On each side of a spraying drone's canopy, a 24 g satellite antenna rides on a 5 mm tube, 124 mm long, which needs a foot on the 2.5 mm floor plate that brings the tube's top 140 mm above the plate. Measured from the tube's axis, the plate has a 4 mm hole on the axis for the antenna's 2.5 mm lead and 3.4 mm holes 8.5 mm to either side; the plate's ear is 30 mm wide there, and the canopy's flank stands 17 mm away. The foot lives in rotor wash, vibration and pesticide spray, and 600 are made a year.

Everything but the two screw holes lies on one axis, so the foot is turned from 6061-T6 bar, drilled, tapped and anodised.

The tube's top must come to 140 mm and the tube is 124 mm long, so its seat lies 16 mm above the plate. The post rises to 34 mm and holds the tube over 18 mm, 3.6 times its diameter, in a 5.1 mm bore that leaves a thin gap for glue. Below the seat a 3.5 mm bore lets the lead run straight down through the plate.

The flange is 24 mm across, which keeps it 5 mm from the canopy and within the ear. It is 6 mm thick, so that M3 screws from below find almost two diameters of thread and no loose nuts are needed. The post is 10 mm thick, which leaves the screw holes clear of its foot.

CAD program (build123d, mm):

```python
"""Mast base."""

from collections import namedtuple
from build123d import *

LEAD = 0.5  # chamfer on the flange's upper rim
PITCH = {2.5: 0.45, 3: 0.5, 4: 0.7, 5: 0.8, 6: 1.0}
MAST_D = 5
MAST_BASE_D = 24
MAST_FLANGE_T = 6
MAST_POST_D = 10
MAST_BASE_H = 34
MAST_SEAT = 16
MAST_SCREW_Y = 8.5
Bore = namedtuple("Bore", "at along d depth tap tap_depth ream sink", defaults=(0, 0, False, 0))
Z = Vector(0, 0, 1)


def rod(d, start, end, mode=Mode.ADD):
    start, end = Vector(start), Vector(end)
    add(Solid.make_cylinder(d / 2, (end - start).length, Plane(start, z_dir=end - start)), mode=mode)


def turned(profile, axis=Axis.Z, mode=Mode.ADD):
    """Revolves a profile of (radius, place along the axis)."""
    plane = Plane(axis.position, z_dir=axis.direction)
    section = Face(Wire.make_polygon([plane.from_local_coords((r, 0, z)) for r, z in profile]))
    revolve(section, axis, mode=mode)


def tapped(at, along, size, length, through=False):
    return Bore(at, along, size - PITCH[size], length + (0 if through else 3 * PITCH[size]), size, length)


def drill(*bores):
    for bore in bores:
        at, along = Vector(bore.at), Vector(bore.along)
        rod(bore.d, at - along, at + along * bore.depth, Mode.SUBTRACT)
        if bore.tap:
            rod(bore.tap, at - along, at + along * bore.tap_depth, Mode.SUBTRACT)
        if bore.sink:
            turned([(0, -1), (bore.sink / 2 + 1, -1), (0, bore.sink / 2)], Axis(at, along), Mode.SUBTRACT)


MAST_BASE_OUTSIDE = [(MAST_BASE_D / 2, 0), (MAST_BASE_D / 2, MAST_FLANGE_T - LEAD), (MAST_BASE_D / 2 - LEAD, MAST_FLANGE_T), (MAST_POST_D / 2 + 1, MAST_FLANGE_T),
                     (MAST_POST_D / 2, MAST_FLANGE_T + 1), (MAST_POST_D / 2, MAST_BASE_H - 1), (MAST_POST_D / 2 - 1, MAST_BASE_H)]
MAST_BASE_BORES = [Bore((0, 0, MAST_BASE_H), -Z, MAST_D + 0.1, MAST_BASE_H - MAST_SEAT, sink=MAST_D + 1), Bore((0, 0, MAST_BASE_H), -Z, 3.5, MAST_BASE_H)]
MAST_BASE_HOLES = [tapped((0, y, 0), Z, 3, MAST_FLANGE_T, through=True) for y in (-MAST_SCREW_Y, MAST_SCREW_Y)]

with BuildPart() as base:
    turned([(0, 0), *MAST_BASE_OUTSIDE, (0, MAST_BASE_H)])
    drill(*MAST_BASE_BORES, *MAST_BASE_HOLES)

result = base.part
```
